At the end of a drone's winch line hangs a plug that locks into the cargo box and drops free when the box lands. Design the plug; we need 20 a year.

It carries a 3 x 22 mm cross pin (m6), which runs in a track in the box's socket. Measure from that pin in its locked place. The socket's bore is 16.6 mm, its floor lies 30 mm below and its mouth 18.5 mm above. To release, the pin must sink 16.5 mm and turn 60 degrees down a ramp, driven by the plug's own weight. Even then a hand must be able to grip the plug above the mouth.

The line ends in a swivel with a 6 mm long M4 stud and a body 20 mm high, plus a knot. Neither may stick out, because the plug is drawn up into an 18 mm tube whose foam stop lies 50 mm above the locked pin. The pull can reach 164 N. Dirt and rain are likely.

Weight does the unlocking, so the plug is solid stainless 303, about 75 g, turned from 16 mm bright bar. That leaves 0.3 mm all round in the socket.

It is 58 mm long, with the pin 10 mm from the lower end. When the pin has sunk 16.5 mm, the nose is still 3.5 mm off the socket's floor, so dirt there doesn't stop the release. The top then stands 13 mm over the mouth, enough for fingers, and is knurled. Locked, the top is 48 mm above the pin, just short of the foam.

A well in the top, 10 mm wide and 26 mm deep, hides the 20 mm swivel and leaves 6 mm for the knot. An M4 thread at its bottom takes the stud. The well's mouth is countersunk. Without a drain, rain that runs down the line stands in it, up to 26 mm deep, and holds grit around the swivel. So a 3 mm hole runs through the wall at the well's floor, with its middle 33 mm from the lower end. It cuts 0.5 mm below the floor, so that no sill keeps water back. When the plug is locked, the hole's lower edge is 3 mm above the socket's mouth, so the socket doesn't cover it.

The cross hole is reamed to 2.98 mm, so the pin holds by its press fit. A 3 mm chamfer on the nose finds the socket, and a 1 mm chamfer on top finds the tube.

The model, in FreeCAD:

```python
"""Coupler. z = 0 lies at its lower end, 10 mm below the pin. Its top, whose knurl isn't modelled, stands 12 mm or more over the socket."""

import FreeCAD as App
import Part
from FreeCAD import Vector

LEAD_IN = 0.5
DOWEL_HOLE = 2.98
COUPLER_D = 16
COUPLER_L = 58
COUPLER_PIN_Z = 10
COUPLER_NOSE = 3
COUPLER_WELL = (10, 26)
COUPLER_THREAD = 7.5
COUPLER_DRAIN_D = 3
COUPLER_DRAIN_Z = 33  # the drain cuts 0.5 mm under the well's floor, so that no sill keeps water back


def tapped_room(d, core, depth):
    """A blind tapped hole below z = 0, with the drill's run-on and point."""
    thread = Part.makeCylinder(d / 2, depth, Vector(0, 0, -depth))
    run_on = Part.makeCylinder(core / 2, 3, Vector(0, 0, -depth - 3))
    point = Part.makeCone(0, core / 2, 0.3 * core, Vector(0, 0, -depth - 3 - 0.3 * core))
    return thread.multiFuse([run_on, point]).removeSplitter()


bore, depth = COUPLER_WELL
plug = Part.makeCylinder(COUPLER_D / 2, COUPLER_L)
plug = plug.makeChamfer(COUPLER_NOSE, [e for e in plug.Edges if e.BoundBox.ZMax < 0.01])
plug = plug.makeChamfer(1, [e for e in plug.Edges if e.BoundBox.ZMin > COUPLER_L - 0.01])

plug = plug.cut(Part.makeCylinder(bore / 2, depth, Vector(0, 0, COUPLER_L - depth)))
plug = plug.cut(Part.makeCone(bore / 2, bore / 2 + LEAD_IN, LEAD_IN, Vector(0, 0, COUPLER_L - LEAD_IN)))
plug = plug.cut(tapped_room(4, 3.3, COUPLER_THREAD).translated(Vector(0, 0, COUPLER_L - depth)))
plug = plug.cut(Part.makeCylinder(DOWEL_HOLE / 2, COUPLER_D + 2, Vector(-COUPLER_D / 2 - 1, 0, COUPLER_PIN_Z), Vector(1, 0, 0)))
# the well's drain, through one wall and clear of the thread
plug = plug.cut(Part.makeCylinder(COUPLER_DRAIN_D / 2, COUPLER_D / 2, Vector(0, bore / 2 - 1, COUPLER_DRAIN_Z), Vector(0, 1, 0)))

result = plug.removeSplitter()
Part.show(result)
```
